This is the fixed iron core of an 85 W, two-pole, three-phase motor built into a conveyor drum. It also forms part of the beam that carries the belt's load between the brackets.

- Winding: six coils, two a phase, each of 370 turns of 0.315 mm wire, put in from the bore.
- Rotor: 35.4 mm across, 70 mm long, running with a 0.3 mm air gap.
- End shields: their faces are 70 mm apart and press on radii 34 to 35 mm. Each has a rim with a 70.04 mm bore that reaches 3.5 mm over the core and must centre it.
- Three M4 rods pass through at 31 mm radius, 120° apart.
- The drum's shell turns round it with a 76 mm bore.
- Bending: 38 N·m, from 1,150 N at each drum bearing acting 33 mm from its bracket.
- Supply 400 V, 50 Hz.
- Quantity: 10,000 a year.

Six coils have twelve sides, so the core has twelve slots. Each holds 370 wires, or 29 mm² of copper, in about 69 mm², which leaves room for insulation. The teeth between them are parallel, 3.3 mm wide, and the wires enter through 2.2 mm mouths.

A two-pole field sends half its flux round each side of the yoke, so the rod holes must not starve it. The core is therefore 74 mm across, as large as 1 mm of clearance to the shell allows. The holes lie behind teeth, where 2.5 mm of iron remains towards the slots and 3.75 mm outside: 6.3 mm beside each rod.

The last 4 mm at each end is reduced to 70 mm for the shields' rims. The sheets are 0.5 mm M400-50A, stamped and interlocked. Bore and end seats are then ground in one holding, because the shields must sit true to the bore and the air gap is only 0.3 mm.

CAD program (FreeCAD, mm):

```python
"""Stator stack. The full diameter leaves iron enough beside the tie rods; the end sheets are smaller, for the shields."""

from math import cos, pi, tan
import FreeCAD as App
import Part
from FreeCAD import Vector

STATOR_D = 74
STATOR_SEAT = 70
STATOR_SEAT_L = 4
STATOR_BORE = 36
STACK_L = 70
SLOTS, SLOT_MOUTH, SLOT_TOP, SLOT_FLOOR, SLOT_R, TOOTH_W = 12, 2.2, 19, 27, 1.5, 3.3
TIE_R = 31
BETWEEN = (60, 180, 300)  # tie rods


def round_about(radius, angles, z=0):
    turns = [App.Rotation(Vector(0, 0, 1), angle) for angle in angles]
    return [App.Placement(turn.multVec(Vector(radius, 0, z)), turn) for turn in turns]


SLOT_ANGLES = [360 * (k + 0.5) / SLOTS for k in range(SLOTS)]


def slot_side(x, inset=0.0):
    return x * tan(pi / SLOTS) - (TOOTH_W / 2 + inset) / cos(pi / SLOTS)


def slot(top, inset=0.0):
    """A slot on +x between parallel teeth, from x = top to its floor."""
    floor = SLOT_FLOOR - inset
    points = [
        Vector(x, side * slot_side(x, inset), -STACK_L / 2)
        for x, side in ((top, -1), (floor, -1), (floor, 1), (top, 1))
    ]
    outline = Part.Face(Part.makePolygon(points + points[:1]))
    solid = outline.extrude(Vector(0, 0, STACK_L))
    corners = [
        e for e in solid.Edges
        if abs(e.CenterOfMass.x - floor) < 1e-4 and abs(e.CenterOfMass.z) < 1e-4
    ]
    return solid.makeFillet(SLOT_R - inset, corners)


def cylinder(radius, length):
    return Part.makeCylinder(radius, length, Vector(0, 0, -length / 2))


stock = 0.0

stack = cylinder(STATOR_D / 2, STACK_L - 2 * STATOR_SEAT_L)
stack = stack.fuse(cylinder(STATOR_SEAT / 2 + stock, STACK_L)).removeSplitter()

# The bore's seam lies in a slot mouth, so that each tooth tip is one face
bore = cylinder(STATOR_BORE / 2 - stock, STACK_L)
cuts = [bore.rotated(Vector(0, 0, 0), Vector(0, 0, 1), SLOT_ANGLES[0])]

slot_cut = slot(SLOT_TOP)
cuts += [slot_cut.transformed(place.toMatrix()) for place in round_about(0, SLOT_ANGLES)]

mouth = Part.makeBox(4, SLOT_MOUTH, STACK_L, Vector(-2, -SLOT_MOUTH / 2, -STACK_L / 2))
cuts += [mouth.transformed(place.toMatrix()) for place in round_about(STATOR_BORE / 2, SLOT_ANGLES)]

tie_hole = cylinder(2.25, STACK_L)
cuts += [tie_hole.transformed(place.toMatrix()) for place in round_about(TIE_R, BETWEEN)]

result = stack.cut(cuts)
Part.show(result)
```
